A guide rod is held to a tool plate by one bolt, put in from the tool side. Datum: the seat under the bolt's head, depth measured into the rod.

- Counterbore in the plate: 22 wide, 4.5 deep; the head must stay below the tool face
- Hole in the plate: 12 wide, 2.5 long
- Rod: end at 2.5; pilot hole 12 wide to 8.5, then M10 thread to 24.5
- Tightening torque 21.6 N m, from the tool side, with thread locker that a hand tool can still undo
- Indoor machines, -10 to 60 °C
- 20,000 a year

At 20,000 a year this is a cold-headed bolt in 23MnB4, nickel plated. The counterbore allows a wide head but not a tall one, so it is 20 across and 4.3 high.

An 8 mm socket, 3.5 deep, leaves only 0.8 mm of head beneath it. With a plain 10 mm shank, only 0.9 mm of metal would lie between the socket's corners and the edge of the shank. A shoulder of 11.8 makes that 1.5 mm and still passes the 12 mm holes. It is 4.5 long and runs down to the thread in a 1.5 mm cone.

With 20 mm under the head, about 10.4 mm of full thread is engaged, slightly more than one diameter. The bolt's thread starts 7.5 mm below the head, 1 mm before the rod's.

The model, in FreeCAD:

```python
"""Guide bolt."""

import math

import FreeCAD as App
import Part
from FreeCAD import Vector

LEAD = 0.5  # chamfer round the top of the head
M10 = (10, 1.5, 8.5, 10.6)
GUIDE_HOLE = 12
GUIDE_HEAD_D, GUIDE_HEAD_H, GUIDE_BOLT_L = 20, 4.3, 20
SHOULDER_D, SHOULDER_L, SHOULDER_CONE = GUIDE_HOLE - 0.2, 4.5, 1.5  # keeps metal under the low head's socket
BOLT_KEY, KEY_DEPTH = 8, 3.5
BOLT_POINT = 0.8


def half_section(*points):
    """A closed outline of (radius, z), to revolve about z."""
    corners = [Vector(r, 0, z) for r, z in points]
    return Part.Face(Part.makePolygon(corners + corners[:1]))


def socket_bolt(head_d, head_h, key, key_depth, shank):
    """A socket bolt whose head stands on z = 0; shank is its outline from the tip up to the head."""
    head = [(head_d / 2, 0), (head_d / 2, head_h - LEAD), (head_d / 2 - LEAD, head_h), (0, head_h)]
    section = half_section((0, shank[0][1]), *shank, *head)
    bolt = section.revolve(Vector(0, 0, 0), Vector(0, 0, 1), 360)

    radius = key / 2 / math.cos(math.radians(30))
    corners = [
        Vector(radius * math.cos(math.radians(60 * i)), radius * math.sin(math.radians(60 * i)), head_h)
        for i in range(6)
    ]
    socket = Part.Face(Part.makePolygon(corners + corners[:1])).extrude(Vector(0, 0, -key_depth))
    return bolt.cut(socket)


def pointed(thread, length):
    """A bolt's chamfered tip."""
    return [(thread[0] / 2 - BOLT_POINT, -length), (thread[0] / 2, BOLT_POINT - length)]


shoulder = [(M10[0] / 2, -SHOULDER_L - SHOULDER_CONE), (SHOULDER_D / 2, -SHOULDER_L), (SHOULDER_D / 2, 0)]

result = socket_bolt(GUIDE_HEAD_D, GUIDE_HEAD_H, BOLT_KEY, KEY_DEPTH, pointed(M10, GUIDE_BOLT_L) + shoulder)
Part.show(result)
```
